- Fixed half of a small slide valve that frees a prosthetic knee for its swing.
- It sits in an aluminium housing, in a bore of 10.00 mm that is 14.1 deep. Datum: the bore's lower end, heights upward.
- Oil comes from one side, by a 3 mm passage centred at height 8, at up to 17.8 MPa.
- A hardened spool of 5.98 mm slides inside. It has to be pushed round evenly by the oil, or it sticks, and has a stroke of 2 mm.
- A light coil spring, 8 mm outside, presses up against this part's lower face.
- The valve works some 6,000 times a day in clean silicone oil.
- One per knee, 600 a year.

A spool that runs straight in aluminium would wear its bore, so a hard sleeve carries it. It is turned from stainless 420 with stock, cross-drilled, hardened, and ground inside and out.

The outside is 10.03 for a press fit, with a tapered upper end to start it. The bore is 6.00, which gives the spool 0.02 of play. Pressing closes the bore by 0.007 to 0.01 at its two lands, which leaves 0.01 to 0.013 of that play. So the spool's run is checked after that, and a bore in which it drags is honed in the housing.

Oil arrives on one side only. A groove round the outside, from height 6 to 10 and 8 across at its floor, spreads it to eight ports of 1.5 mm at height 8. Their side forces cancel, and together they open 14 mm². The wall left under the groove is 1 mm. Oil pressing on it from outside makes 2 × 17.8 × 4² / (4² − 3²) = 81 MPa at the bore, before the ports concentrate it.

The lower face is flat for the spring.

CAD program (build123d, mm):

```python
"""Valve sleeve."""

import math
from collections import namedtuple
from build123d import *

def sin(degrees):
    return math.sin(math.radians(degrees))


def cos(degrees):
    return math.cos(math.radians(degrees))


def tan(degrees):
    return math.tan(math.radians(degrees))


Cut = namedtuple("Cut", "kind d depth pitch", defaults=[0])
Bore = namedtuple("Bore", "name at along cuts")
POINT_ANGLE = 140
PRESS = 0.03
RING_LEAD = 30
SLEEVE_D, SLEEVE_L, SLEEVE_GROOVE, SLEEVE_PORT, SLEEVE_PORT_Z = 10, 14, (4, 6, 10), 1.5, 8
SPOOL_D = 6
SLEEVE_OUTSIDE = [((SLEEVE_D + PRESS) / 2, 0), ((SLEEVE_D + PRESS) / 2, SLEEVE_L - 0.8), (SLEEVE_D / 2 - 0.2, SLEEVE_L)]
SLEEVE_HOLES = [Bore("port", (SLEEVE_D / 2 * cos(a), SLEEVE_D / 2 * sin(a), SLEEVE_PORT_Z), (-cos(a), -sin(a), 0), [Cut("drill", SLEEVE_PORT, 3.5)]) for a in range(0, 360, 45)]


def outline(points, radii=None):
    """A face through the points. A third number bends the way to its point into an arc, positive clockwise; radii rounds corners by their index."""
    with BuildSketch() as sketch:
        with BuildLine():
            for a, b in zip([points[-1], *points], points):
                RadiusArc(a[:2], b[:2], b[2]) if len(b) > 2 else Line(a[:2], b)
        make_face()
        for index, radius in (radii or {}).items():
            fillet(sketch.vertices().sort_by_distance((*points[index][:2], 0))[0], radius)
    return sketch.sketch


def backward(points):
    """The same line of points and arcs, run from its other end."""
    ends = [*points[1:], ()]
    return [(*p[:2], -q[2]) if len(q) > 2 else p[:2] for p, q in zip(points, ends)][::-1]


def turned(outside, inside=None):
    """The half section between two lines of (radius, height) that run the same way; without an inside it reaches the axis."""
    inside = inside or [(0, p[1]) for p in (outside[0], outside[-1]) if p[0]]
    return Plane.XZ * outline([*outside, *backward(inside)])


def groove(radius, start, end):
    return Plane.XZ * outline([(radius, start), (radius + 2.5, start), (radius + 2.5, end), (radius, end)])


def drill(bores):
    """Sinks the bores into the piece that is being built."""
    for bore in bores:
        for cut in bore.cuts:
            r = cut.d / 2
            point = {"drill": POINT_ANGLE / 2, "lead": RING_LEAD}.get(cut.kind)
            shape = [(r, 0), (0, cut.depth)] if cut.kind == "sink" else [(r, 0), (r, cut.depth), *([(0, cut.depth + r / tan(point))] if point else [])]
            mouth = Plane(bore.at, z_dir=bore.along)
            revolve(mouth.location * turned(shape), Axis(bore.at, bore.along), mode=Mode.SUBTRACT)


with BuildPart() as sleeve:
    revolve(turned(SLEEVE_OUTSIDE, [(SPOOL_D / 2, 0), (SPOOL_D / 2, SLEEVE_L)]))
    revolve(groove(*SLEEVE_GROOVE), mode=Mode.SUBTRACT)
    drill(SLEEVE_HOLES)

result = sleeve.part
```
